- Top or bottom shutter of a spotlight's barn doors. Folded in, it must cover nearly the whole frame.
- Datum: middle of its hinge rod; x along the rod, y away from it across the leaf.
- Rod: 5 mm steel, straight to x = ±145. The opposite rod is 305 mm away.
- Two spring straps press the leaf on the rod. M3 screws at x = ±98 and ±128, y = −10.5; steel backing plates spread the pinch.
- Behind the rod lies a round ring of 150 mm radius, its centre at y = −152.5.
- Two smaller leaves pivot on it, on M5 screws at x = ±127, y = 50, and fan out to fill the corners.
- The straps hold 0.96 N m by friction. The small leaves use 0.3 N m of that.
- It works in the hot beam of a 2 kW lamp.
- 3,000 a year, two per set.

The straps leave 0.66 N m for this leaf, so weight decides the material. In 1.2 mm 5052 aluminium it weighs 0.24 kg with its centre 130 mm out, or 0.3 N m. In steel of that thickness it would need 0.9 N m and sink.

It is cut flat with no bends and painted all over. The length is 303 mm, so that it spans the 305 mm frame when folded in. It keeps the rod's full 290 mm width up to y = 66, which takes in the pivots, and then narrows to 152 mm at the tip. The small leaves make up the corners.

Two lugs reach 18 mm behind the rod for the strap screws. They start at x = 68, where the round ring has curved 18.8 mm away from the rod, so they clear it. The holes are 3.4 mm for the straps and 5.3 mm for the pivots. The outer corners have 7 mm radii for safe handling.

The model, in CadQuery:

```python
"""Tapered leaf. z = 0 is its face away from the rod, whose axis lies at y = 0, z = 3.7."""

import cadquery as cq

SQUARE = 305
ROD_BEND = 7.5
LEAF_T, LEAF_R, LUG_FROM, LUG_TO, LUG_D = 1.2, 7, 68, 133, 18
ROOT_W = SQUARE / 2 - ROD_BEND  # roots and straps reach the corners of the frame, which keep the leaves from sliding
ROOT_L = 19
TAPERED_LEAF = [(ROOT_W, 0), (ROOT_W, 66), (76, 303)]
EXT_PIVOT = (127, 50)
STRAP_L = 64
STRAP_HOLES = [(-15, -10.5), (15, -10.5)]
STRAP_X = ROOT_W - STRAP_L / 2


def both_sides(half):
    return [*half, *[(-x, y) for x, y in reversed(half)]]


STRAP_SCREWS = [(side * STRAP_X + x, y) for side in (-1, 1) for x, y in STRAP_HOLES]
EXT_PIVOTS = [EXT_PIVOT, (-EXT_PIVOT[0], EXT_PIVOT[1])]


def leaf_blank(edge, notch=0):
    """The rod lies along x; two lugs reach behind it and carry the straps."""
    return (
        cq.Workplane("XY")
        .polyline(both_sides([(LUG_FROM - 4, notch), (LUG_FROM, -LUG_D), (LUG_TO, -LUG_D), *edge]))
        .close()
        .extrude(LEAF_T)
        .edges("|Z")
        .filter(lambda e: e.Center().y < ROOT_L - 1)
        .fillet(3)
        .faces(">Z")
        .workplane(origin=(0, 0, 0))
        .pushPoints(STRAP_SCREWS)
        .hole(2 * 1.7)
    )


leaf = (
    leaf_blank(TAPERED_LEAF)
    .edges("|Z")
    .filter(lambda e: e.Center().y > ROOT_L)
    .fillet(LEAF_R)
    .faces(">Z")
    .workplane(origin=(0, 0, 0))
    .pushPoints(EXT_PIVOTS)
    .hole(2 * 2.65)
)

result = leaf
```
